The user grips this part to free a hose coupling; at rest it locks the coupling's balls. Heights run from the mouth, positive toward the hose.

- Eight 4 mm balls at height 6. Their centres lie 11.33 mm from the axis when free and 10.28 mm when locked. The sleeve must drive them inward, then block them, without clamping them in their holes.
- Ball cage: 27 mm nose from 0 to 3.6, 24.6 mm ring to 9, 22.8 mm tail to 26.7.
- Valve body: 27 mm flange from 26.7 to 28.7, 26.3 mm behind it.
- Spring: 25.9 mm outside, 23.1 mm inside, 28 mm free, 0.65 N/mm. It rests on the flange and pushes the sleeve toward the mouth with 7.5 to 10 N.
- Uncoupled, the balls hold the sleeve back. The user must see the difference when it locks.
- Hand pull up to 40 N; the balls push outward with 370 N in total at burst pressure.
- At most 32 mm in diameter. Make 50,000 a year.

The inside does the work, so it is laid out first. A 45 degree cam turns the spring's push into an inward push on the balls. Behind it, a 24.8 mm land covers them. Locked balls measure 24.55 mm across, so the land blocks them with 0.12 mm to spare and never presses them home.

A 1.2 mm rib, 23.3 mm inside, seats the spring and stops on the cage's ring after 3.4 mm of forward travel. The sleeve then hides the nose and stands 1 mm past the mouth. Backward, a step meets the flange 0.5 mm behind the uncoupled place.

Bores of 27.1 mm at both ends slide on nose and flange, far apart, which keeps the sleeve straight.

Outside it is 29 mm, with a shallow 28 mm waist for the fingers. Over the spring's 26.4 mm room the waist leaves a 0.8 mm wall, so this end is turned in soft jaws. The material is stainless 304 tube, passivated.

The part in FreeCAD (millimetres):

```python
"""Release sleeve. Its origin is on the axis at its front end, SLEEVE_Z behind the mouth when uncoupled; z runs toward the hose."""

from math import radians, sqrt, tan
import FreeCAD as App
import Part
from FreeCAD import Vector

EDGE = 0.2
LEAD = 0.5
PLAY = 0.1  # on the diameter of what slides
MOUTH_D = 18.7
NOSE_D = 27
RING_END = 9
CAGE_L = 26.7
BALL_D = 4
BALL_Z = 6
KEEPER_D = MOUTH_D - PLAY / 2
BALL_R = (KEEPER_D + BALL_D) / 2
SLEEVE_D, SLEEVE_L, SLEEVE_Z, SLEEVE_NOSE, SLEEVE_NOSE_R = 29, 28.7, 2.4, 1.2, 1
WAIST_D, WAIST_FROM, WAIST_TO, WAIST_SLOPE = 28, 12.5, 23.7, 0.5
LOCK, PULL = 3.4, 0.5  # its travel forward and back
SLEEVE_BORE_D, CAM_D, LAND_D = NOSE_D + PLAY, 26, 24.8  # the land clears the seated balls, so it never clamps them in their holes
RIB, RIB_D, RIB_L, SPRING_BORE_D = RING_END - SLEEVE_Z + LOCK, 23.3, 1.2, 26.4
LAND = BALL_Z - SLEEVE_Z + BALL_D / sqrt(2) + BALL_R - LAND_D / 2  # where the 45 degree cam ends
SLEEVE_STOP = CAGE_L - SLEEVE_Z - PULL


def cone_l(d1, d2, angle=45):
    """Length of a cone between two diameters, at an angle to the axis."""
    return abs(d1 - d2) / 2 / tan(radians(angle))


# (diameter, z) corners, listed from front to rear
SLEEVE_OUTSIDE = [(SLEEVE_BORE_D + 2 * EDGE, 0), (SLEEVE_D, SLEEVE_NOSE),
                  (SLEEVE_D, WAIST_FROM), (WAIST_D, WAIST_FROM + WAIST_SLOPE), (WAIST_D, WAIST_TO - WAIST_SLOPE), (SLEEVE_D, WAIST_TO),
                  (SLEEVE_D, SLEEVE_L - LEAD), (SLEEVE_D - 2 * LEAD, SLEEVE_L)]
CAM = LAND - cone_l(CAM_D, LAND_D)
SLEEVE_BORE = [(SLEEVE_BORE_D, 0), (SLEEVE_BORE_D, CAM), (CAM_D, CAM), (LAND_D, LAND), (LAND_D, RIB),
               (RIB_D, RIB), (RIB_D, RIB + RIB_L), (SPRING_BORE_D, RIB + RIB_L), (SPRING_BORE_D, SLEEVE_STOP),
               (SLEEVE_BORE_D, SLEEVE_STOP), (SLEEVE_BORE_D, SLEEVE_L - EDGE), (SLEEVE_BORE_D + 2 * EDGE, SLEEVE_L)]

points = [Vector(d / 2, 0, z) for d, z in SLEEVE_OUTSIDE + SLEEVE_BORE[::-1]]
profile = Part.Face(Part.makePolygon(points + points[:1]))
sleeve = profile.revolve(Vector(0, 0, 0), Vector(0, 0, 1), 360)
nose_edges = [e for e in sleeve.Edges
              if isinstance(e.Curve, Part.Circle) and abs(e.Curve.Center.z - SLEEVE_NOSE) < 1e-6]
sleeve = sleeve.makeFillet(SLEEVE_NOSE_R, nose_edges)

result = sleeve
Part.show(result)
```
